An M6 bolt clamps a rotor boom under a drone's nylon wing mount, and this piece must carry the bolt's 5 kN so that the nylon doesn't creep and the joint stays tight. Taking the flat top of the boom's mount as zero, the nylon's underside lies at 2 mm, in a pocket 23 x 25 mm, and its 14 mm round boss ends at 31 mm, under a 12 mm washer. The nylon's hole is made 0.2 mm wider than this piece, for glue, with a 0.5 mm chamfer at its lower end. The rotors push the boom up into the wing with up to 500 N and can pull it down with 280 N; the joint is opened for transport and stands outdoors, and at two an aircraft 300 are needed a year.

A metal sleeve over the full 31 mm lets the bolt clamp metal on metal. Aluminium 6061-T6, turned from bar in one piece with its flange, is light and quick to make.

The bore is 6.6 mm, free for M6, and the outside is 10 mm, which leaves almost 2 mm of nylon in the boss. At the small end chamfer, the weakest section, 5 kN on 35 mm² is 142 MPa, about half the yield stress.

The flange fills the 2 mm gap under the nylon and is 20 mm across, so it fits the pocket. It spreads the 500 N upward push over about 215 mm²: 2.3 MPa, which nylon bears for good.

A downward pull is harder on the nylon. It passes through the washer's narrow rim on the boss, 280 N on 31 mm² or 9 MPa. I accept that because it is brief, and the bush is also bonded in.

CAD program (CadQuery, mm):

```python
"""Front wing bush."""

import cadquery as cq

WING_Z = 297
BOLT_SEATS = (30, 17)  # above the chord plane
SHOE_TOP = 296
BUSH_D, BUSH_BORE, BUSH_FLANGE = 10, 6.6, (20, 2)  # in the wing, round each boom bolt
seat = BOLT_SEATS[0]

length = WING_Z + seat - SHOE_TOP
result = (
    cq.Workplane("XY")
    .circle(BUSH_D / 2)
    .extrude(length)
    .faces(">Z")
    .edges()
    .chamfer(0.3)
    .union(cq.Workplane("XY").circle(BUSH_FLANGE[0] / 2).extrude(BUSH_FLANGE[1]))
    .cut(cq.Workplane("XY").circle(BUSH_BORE / 2).extrude(length))
)
```
